- Carries a drive wheel of a combat robot in two ball bearings and turns it from a gearmotor.
- Datum: the outer bearing's wheel-side face, on the axle; plus is toward the wheel.
- Outer bearing 15 x 24 x 5, from -5 to 0; its outer ring starts at 18 mm diameter. Inner bearing 12 x 21 x 5, from -22 to -17. Both are fitted from the motor's side.
- Motor shaft: 6 mm, 5.5 over its flat, which runs from -19.5 to -7.5. The motor's boss ends at -23.
- The fixed housing ends at 0. A 5 mm hole in it gives access at -11.
- Wheel: an 8 mm web with its inner face at +9, a 10.2 mm bore and three 4.5 mm holes on a 24 mm circle. Midplane at +13.
- Loads: 325 N across the wheel on landing; 2.6 N m at motor peak.
- Two a year.

Both bearings go on from the motor's side, so the diameters must step up toward the wheel. The journals are 12.01 and 15.01 mm, for a light press. Between them the waist is 14.8 mm: small enough for the 15 mm bearing to pass, and large enough to be the 12 mm bearing's shoulder.

At the datum a 17.5 mm shoulder touches only the outer bearing's inner ring. The 32 mm collar starts 1 mm further out, clear of the housing.

A landing bends the journal by 325 × 0.0155 = 5.0 N m, only 16 MPa on 15 mm with a 6 mm bore. Free-cutting steel is ample, and it turns and taps cleanly. Journals and bore are cut in one chucking, so they run true to each other.

An M4 set screw at -11 bears on the shaft's flat and is reached through the housing's hole. A 10 mm pilot centres the wheel, and three M4 threads drive it, each with 2.6/(3 × 0.012) = 72 N.

The model, in CadQuery:

```python
"""Hub."""

import cadquery as cq

WHEEL_Y = 134
WEB_T = 8
BRACKET_Y = 95
BRACKET_T = 3
BOSS_L = 6
SHAFT_D = 6
BEARING_W, MOTOR_BEARING, WHEEL_BEARING = 5, (12, 15, 21), (15, 18, 24)  # 6801 and 6802: bore, between the rings, outside
BEARING_SPAN = 17
HOUSING_L = 26
HUB_D, HUB_SHOULDER, HUB_STEP, HUB_WAIST, HUB_PILOT, HUB_PILOT_L = 32, 17.5, 1, 14.8, 10, 5
HUB_L = WHEEL_Y - WEB_T / 2 - BRACKET_Y - HOUSING_L  # from the outer bearing to the wheel
HUB_SET_AT = -11
HUB_PCD = 24
LEAD_IN = 0.5


def spun(*profile):
    """A turned profile of (radius, z) points."""
    return cq.Workplane("XZ").polyline(profile).close().revolve(360, (0, 0, 0), (0, 1, 0))


HOUSING_PILOT = BOSS_L - BRACKET_T + LEAD_IN
HUB_FITS = (MOTOR_BEARING[0] + 0.01, WHEEL_BEARING[0] + 0.01)  # m5
HUB_START, HUB_END = HOUSING_PILOT - HOUSING_L, HUB_L + HUB_PILOT_L

inner, outer, waist, c = HUB_FITS[0] / 2, HUB_FITS[1] / 2, HUB_WAIST / 2, LEAD_IN
collar, pilot, bore = HUB_D / 2, HUB_PILOT / 2, (SHAFT_D + 0.03) / 2

result = (
    spun((bore, HUB_START), (inner - c, HUB_START), (inner, HUB_START + c), (inner, -BEARING_SPAN), (waist, -BEARING_SPAN), (waist, -BEARING_W - 2 * c), (outer, -BEARING_W - c), (outer, 0),
         (HUB_SHOULDER / 2, 0), (HUB_SHOULDER / 2, HUB_STEP), (collar - c, HUB_STEP), (collar, HUB_STEP + c),
         (collar, HUB_L - c), (collar - c, HUB_L), (pilot, HUB_L), (pilot, HUB_END - c), (pilot - c, HUB_END), (bore, HUB_END))
    .copyWorkplane(cq.Workplane("XY", origin=(0, 0, HUB_L)))
    .polarArray(HUB_PCD / 2, 30, 360, 3)
    .hole(4)
    .copyWorkplane(cq.Workplane("ZX", origin=(0, waist, HUB_SET_AT)))
    .pushPoints([(0, 0)])
    .hole(4, waist)
)
```
